The strike-off blade of a concrete screed hangs from pairs of plates, 26 mm apart, welded to its aluminium beam. Design one such plate. Its datum is the pivot of the height actuator, with x toward the beam and z up. Two guide links pivot at (19, -51) and (19, -151). All three pivots are 12 mm ground screws that pass through both plates. The beam's face is at x 42, from z -216 to -136. The head frame leaves room as far as x -45. If one pair takes the whole 1,500 N push of concrete, each plate gets up to 1,300 N at its lower link. The actuator can add 750 N vertically. Four plates per machine make 1,200 a year.

The beam is aluminium and the joint is welded, so the plate is aluminium too: 6061-T6, laser-cut, 6 mm thick. The lower link's 1,300 N then presses on its hole with 1,300 / (12 x 6) = 18 MPa, low even for metal softened by welding.

The outline simply wraps the three pivots. It is 64 mm wide, from x -22 to the beam's face at 42, which leaves 18 mm or more round the centre of the actuator's hole. The straight edge starts at z -209 and so lies on the beam for 73 mm. The actuator's 750 N acts 42 mm from that joint: 31,500 N mm over 6 x 73² / 6 = 5,330 mm³ is 6 MPa. The lower rear corner is cut off at a slope, and the free corners are rounded.

Welding would pull finished holes out of line, so they are cut small and reamed to 12 mm through both plates afterwards.

The model, in CadQuery:

```python
"""Plow hanger."""

import cadquery as cq

PLATE_T = 6
FORK_HOLE = 12
BLADE_X = -1208
BEAM_W = 30
BEAM_X = BLADE_X - BEAM_W
PLOW_EYE = (-1280, 271)
GUIDE_REAR = [(-1261, 120), (-1261, 220)]


def side_view(datum, y=0):
    """A workplane on which side-view points are drawn, so that datum becomes the piece's origin. Its normal is -y."""
    return cq.Workplane("XZ", origin=(-datum[0], y, -datum[1]))


plate = (
    side_view(PLOW_EYE)
    .polyline([(BEAM_X, 62), (BEAM_X, 270), (-1262, 289), (-1302, 289), (-1302, 110), (-1270, 62)])
    .close()
    .extrude(PLATE_T / 2, both=True)
    .edges("|Y except ((<X and >Z) or (>X and <Z))")
    .fillet(10)
    .edges("|Y and <X and >Z")
    .fillet(18)
)

holes = (
    side_view(PLOW_EYE)
    .pushPoints([PLOW_EYE, *GUIDE_REAR])
    .circle(FORK_HOLE / 2)
    .extrude(PLATE_T, both=True)
)

result = plate.cut(holes)
```
